- A drawer that carries a robot's four battery packs and is pulled out astern by hand to change them.
- Datum: x forward from the middle of the pack row, z up from the floor of the channel that the drawer slides in.
- Packs: 7 kg each, 127 × 164 × 225 mm, in a row along x. With end pads they fill 519 mm; a 3 mm pad lies below.
- Channel: 166 mm wide inside, flat over 160 mm, open astern, ending at x -405. Threads M5 in its floor at x -375, y ±50.
- Chassis bulkhead ahead: x 264.5 to 267.5, 221 mm high. Two openings at its foot, 4 mm high, from 56.5 to 82.8 mm either side, are there to hold the drawer's nose down.
- A rear bulkhead is welded on behind the packs, with two tenons 12 mm wide at x -261, y ±45.
- A flat strap over the packs, underside at z 233, needs two M5 threads at x 279.5, y ±14.

One strip of 3.04 mm mild steel makes floor, handle and front wall, so only the rear bulkhead has to be welded on. It is zinc-plated, because paint would scrape off as it slides.

The floor is 159 mm wide and is guided by the channel's bends, which leave 160 mm flat. With 28 kg of packs, 3 kg of its own and 3 kg of bulkhead, strap and other fittings, it takes 34 × 9.81 × 0.35 = 117 N to pull. The upturned tail has a 110 × 26 mm slot for a hand.

Two tongues, 21 mm wide, run through the bulkhead's openings and 17 mm past it. They hold the nose down without a screw that nobody could reach. The front wall stops 2 mm short of the bulkhead, and its 54 mm tab passes over the top to take the strap's nuts.

The two tail holes are 8 mm for M5, since both tray and channel are weldments and won't match closely.

The part in FreeCAD (millimetres):

```python
"""Battery tray. A drawer in the tub for the four packs: a handle astern, and a wall with a tab for the strap in front.
The tub is the channel. x runs from the middle of the pack row, but z from the ground: the channel's floor lies at z = 55.04."""

import FreeCAD as App
import Part
from FreeCAD import Vector

SIDES = (1, -1)  # left, right
SHEET = 3.04
THICK = 4.76
CLINCH_HOLE = {3: 4.2, 4: 5.4, 5: 6.4, 6: 8.7}
TUB_LOW = 52
TUB_HALF = 83
TUB_REAR = -400
WELL_HALF = 259.5
TRAY_X, TRAY_HALF, TRAY_WALL_HALF = 5, 79.5, 55  # the tray's ends stand WELL_HALF from its middle; the tub's bends guide its edges
TRAY_LOW, TRAY_TOP = TUB_LOW + SHEET, TUB_LOW + 2 * SHEET
TONGUE_WIDE = 21
TONGUE_REACH = 25
HANDLE_HIGH, HAND_SLOT, HAND_SLOT_Z = 62, (110, 26), 34
TRAY_TAIL_SCREWS, TRAY_HOLE = [(-370, s * 50) for s in SIDES], 8  # roomy for M5, under wide washers: both sides are weldments
TENON_WIDE = 12
TENON_PLAY = 0.5
TENON_Y = 45
DECK_TOP = 350
DECK_LOW = DECK_TOP - THICK
PACK_SIZE = (127, 164, 225)
PAD = 3
STRAP_GAP = 2
PACK_LOW = TRAY_TOP + PAD
PACK_TOP = PACK_LOW + PACK_SIZE[2]
STRAP_LOW = PACK_TOP + STRAP_GAP
BULKHEAD_TOP = STRAP_LOW - 12
STRAP_WIDE, STRAP_SCREW_X, STRAP_SCREW_Y, STRAP_TAB = 54, 20, 14, 30


def bent(points, t, half, radius=None):
    """Sheet t thick whose middle runs through points (x, z), with the bends' radii, reaching half to each side."""
    radius = radius or round(t)
    path = [Vector(x, 0, z) for x, z in points]
    ways = [(b - a).normalize() for a, b in zip(path, path[1:])]
    lefts = [Vector(-w.z, 0, w.x) for w in ways]
    mitres = [(a + b) * (t / 2 / (1 + a.dot(b))) for a, b in zip([lefts[0]] + lefts, lefts + [lefts[-1]])]
    outline = [p - m for p, m in zip(path, mitres)] + [p + m for p, m in zip(path, mitres)][::-1]
    section = Part.Face(Part.makePolygon(outline + outline[:1]))
    sheet = section.translated(Vector(0, -half, 0)).extrude(Vector(0, 2 * half, 0))
    inner, outer = [], []
    for p, m, left, after in zip(path[1:], mitres[1:], lefts, ways[1:]):
        inward = m if left.dot(after) > 0 else m * -1
        inner.append(p + inward)
        outer.append(p - inward)
    for r, corners in ((radius, inner), (radius + t, outer)):
        edges = [e for e in sheet.Edges if any(e.CenterOfMass.distanceToPoint(c) < 0.01 for c in corners)]
        sheet = sheet.makeFillet(r, edges)
    return sheet


def slot(length, width, height):
    """A round-ended bar along x, standing on the origin."""
    r = width / 2
    x = length / 2 - r
    outline = Part.Wire([
        Part.LineSegment(Vector(-x, -r, 0), Vector(x, -r, 0)).toShape(),
        Part.Arc(Vector(x, -r, 0), Vector(x + r, 0, 0), Vector(x, r, 0)).toShape(),
        Part.LineSegment(Vector(x, r, 0), Vector(-x, r, 0)).toShape(),
        Part.Arc(Vector(-x, r, 0), Vector(-x - r, 0, 0), Vector(-x, -r, 0)).toShape(),
    ])
    return Part.Face(outline).extrude(Vector(0, 0, height))


def holes(*patterns):
    """Cylinders for round holes: pairs of a diameter and its places."""
    return [Part.makeCylinder(d / 2, DECK_LOW, Vector(x, y, 0)) for d, points in patterns for x, y in points]


def mortises(points):
    wide, long = SHEET + TENON_PLAY, TENON_WIDE + TENON_PLAY
    return [Part.makeBox(wide, long, DECK_LOW, Vector(x - wide / 2, y - long / 2, 0)) for x, y in points]


z, tab, front, handle = TRAY_LOW + SHEET / 2, STRAP_LOW - SHEET / 2, WELL_HALF + SHEET / 2, TUB_REAR - TRAY_X + SHEET / 2
tray = bent([(handle, TRAY_LOW + HANDLE_HIGH), (handle, z), (front, z), (front, tab), (WELL_HALF + STRAP_TAB, tab)], SHEET, TRAY_HALF)

# the handle's upper corners
tray = tray.makeFillet(10, [e for e in tray.Edges if abs(e.CenterOfMass.x - handle) < 0.01 and abs(e.Length - SHEET) < 0.01])

hand_slot = slot(*HAND_SLOT, 2 * SHEET)
hand_slot.Placement = App.Placement(Vector(handle - SHEET, 0, TRAY_LOW + HAND_SLOT_Z), App.Rotation(Vector(1, 1, 1), 120))
tray = tray.cut(hand_slot)

# the wall is narrower than the floor, from the bend's reliefs on
for s in SIDES:
    corners = [(TRAY_WALL_HALF, 0), (TRAY_WALL_HALF, BULKHEAD_TOP), (STRAP_WIDE / 2, BULKHEAD_TOP),
               (STRAP_WIDE / 2, DECK_LOW), (TUB_HALF, DECK_LOW), (TUB_HALF, 0), (TRAY_WALL_HALF, 0)]
    side = Part.Face(Part.makePolygon([Vector(WELL_HALF - 6, s * y, h) for y, h in corners]))
    tray = tray.cut(side.extrude(Vector(2 * STRAP_TAB, 0, 0)))

tongues = [slot(2 * TONGUE_REACH, TONGUE_WIDE, SHEET).translated(Vector(WELL_HALF, s * (TRAY_HALF - TONGUE_WIDE / 2), TRAY_LOW)) for s in SIDES]
tray = tray.multiFuse(tongues).removeSplitter()

cutters = mortises([(-front, s * TENON_Y) for s in SIDES])
cutters += holes((TRAY_HOLE, [(x - TRAY_X, y) for x, y in TRAY_TAIL_SCREWS]), (CLINCH_HOLE[5], [(WELL_HALF + STRAP_SCREW_X, s * STRAP_SCREW_Y) for s in SIDES]))
for cutter in cutters:
    tray = tray.cut(cutter)

result = tray.removeSplitter()
Part.show(result)
```
